Design the plain bearing for a ground steel guide rod, 7.96 mm in diameter. Two such rods, each 26.9 mm from a cylinder's axis, keep its tooling plate from turning. Free turning must stay under 0.2° either way.

The bearing sits in an aluminium cover. Taking the seat's floor as datum, the seat is 10 mm in diameter and 13 mm deep, open at the top, with an 8.6 mm hole through the floor. A groove 11 mm in diameter runs from 0.55 to 2.05 mm above the floor. Use it to keep the bearing in place when the rod drags outwards.

The rod goes in last and passes right through at both ends of its 20 mm stroke. It runs at up to 500 mm/s with 19 N of side load, at -20 to 80 °C. We need 20,000 a year.

Acetal suits a light, fast slide: 19 / (8 · 13) = 0.18 MPa on average. The bush is injection moulded, and its bore is reamed to 8 mm after it is pressed into the cover. Reamed earlier, the bore would close by about 0.06 mm in the seat, to 7.94 mm, and grip the 7.96 mm rod.

It fills the 13 mm seat, since length limits the rod's tilt. The outside is 10.06 mm, a 0.06 mm press fit. With 0.04 mm of play on the rod, turning is 0.02 / 26.9, or 0.04° either way.

A press fit in plastic relaxes, so two tongues at the inner end carry barbs 0.4 mm high. Slits 1.2 mm wide and 5.5 mm long free each 3.2 mm tongue to bend in on the way down. The barbs then spring into the groove with their square edge 1.8 mm from the end, 0.25 mm below the groove's upper edge. Once the rod is in, the tongues cannot bend back.

The sleeve's four round edges have 0.3 mm chamfers.

The part in CadQuery (millimetres):

```python
"""Guide bush."""

import cadquery as cq

LEAD_IN = 0.3
GUIDE_BUSH_D = 10
GUIDE_BUSH_L = 13
BUSH_PRESS = 0.06
BARB = 0.4  # on two tongues of each bush, which its rod then locks
BARB_TOP = 1.8
BARB_LAND = 0.3
BARB_RAMP = 0.9
TONGUE_W = 3.2
SLIT_W = 1.2
SLIT_L = 5.5
GUIDE_D = 8


def sleeve(inside, outside, length):
    """A plain ring on z = 0 with its four edges chamfered."""
    return (
        cq.Workplane("XY")
        .circle(outside / 2)
        .circle(inside / 2)
        .extrude(length)
        .edges("%CIRCLE")
        .chamfer(LEAD_IN)
    )


bore = GUIDE_D
seat = GUIDE_BUSH_D
length = GUIDE_BUSH_L

outside = (seat + BUSH_PRESS) / 2
ramp_top = BARB_TOP - BARB_LAND

barbs = (
    cq.Workplane("XZ")
    .polyline([(outside, ramp_top - BARB_RAMP), (outside + BARB, ramp_top), (outside + BARB, BARB_TOP), (outside, BARB_TOP)])
    .close()
    .revolve(360, (0, 0, 0), (0, 1, 0))
    .intersect(cq.Workplane("XY").box(2 * seat, TONGUE_W, SLIT_L, centered=(True, True, False)))
)

slits = (
    cq.Workplane("YZ")
    .rarray(TONGUE_W + SLIT_W, 1, 2, 1)
    .slot2D(2 * SLIT_L, SLIT_W, 90)
    .extrude(seat, both=True)
)

result = sleeve(bore, 2 * outside, length).union(barbs).cut(slits)
```
